- Upright at a corner of a small rover's box frame, 220 mm high. Datum: the post's foot.
- Three 20 x 20 mm cross rails butt against one side face, centred 10, 110 and 210 mm up. Each has an M5 thread, 15 mm deep, in the middle of its end.
- Rails along the body meet the adjacent face at the same heights, through cast brackets.
- Brackets and wall panels come with M5 hammer nuts for a 6 mm slot. Panels lie flat on both outer faces.
- Load: up to 200 N from one wheel.
- Dry, dusty use.
- Four a year. No money for jigs or tooling.

Everything that meets this post is screwed on, and most of it by slot nuts. So I take stock 20 x 20 profile in 6063-T6 with a 6 mm slot in each face, sawn to 220 mm. A welded tube would need a jig and a drilled hole for every bracket.

The cross rails are the exception. A screw through the post into each rail's end pulls the joint square, so there are three 5.5 mm holes at 10, 110 and 210 mm. Each has a 10 mm counterbore, 6.1 mm deep, down to the slot's floor. The head vanishes there and the panel lies flat. 13.9 mm of post is left under the head, so a 25 mm screw reaches 11.1 mm into the rail's thread.

The post's own ends carry no screws and stay as sawn.

The part in CadQuery (millimetres):

```python
"""Corner post."""

import cadquery as cq

BAR = 20
BAR_R = 1.5
SLOT = 6.2
LIP = 1.6
SLOT_DEPTH = 6.1
CHAMBER = 11.5
CORE_HOLE = 4.2
HEAD_BORE = 10
CLEAR = {2.5: 2.9, 3: 3.4, 4: 4.5, 5: 5.5, 6: 6.6}
BODY_H = 220
BODY_Z = 134
DECK_Z = BODY_Z + BODY_H
RAIL_Z = (BODY_Z + BAR / 2, BODY_Z + BODY_H / 2, DECK_Z - BAR / 2)

length = BODY_H
crossed = [z - BODY_Z for z in RAIL_Z]  # cross holes for end screws

face, floor = BAR / 2, BAR / 2 - SLOT_DEPTH
half = [(face, SLOT / 2), (face - LIP, SLOT / 2), (face - LIP, CHAMBER / 2), (floor + 3, CHAMBER / 2), (floor, CHAMBER / 2 - 3)]
slot = cq.Workplane("XY").polyline(half + [(x, -y) for x, y in half[::-1]]).close().extrude(length)

bar = (
    cq.Workplane("XY")
    .box(BAR, BAR, length, centered=(True, True, False))
    .edges("|Z")
    .fillet(BAR_R)
    .faces(">Z")
    .workplane(origin=(0, 0, length))
    .hole(CORE_HOLE)
)
for angle in (0, 90, 180, 270):
    bar = bar.cut(slot.rotate((0, 0, 0), (0, 0, 1), angle))

result = (
    bar.copyWorkplane(cq.Workplane("XZ", origin=(0, -BAR / 2, 0)))
    .pushPoints([(0, z) for z in crossed])
    .cboreHole(CLEAR[5], HEAD_BORE, SLOT_DEPTH, depth=BAR)
)
```
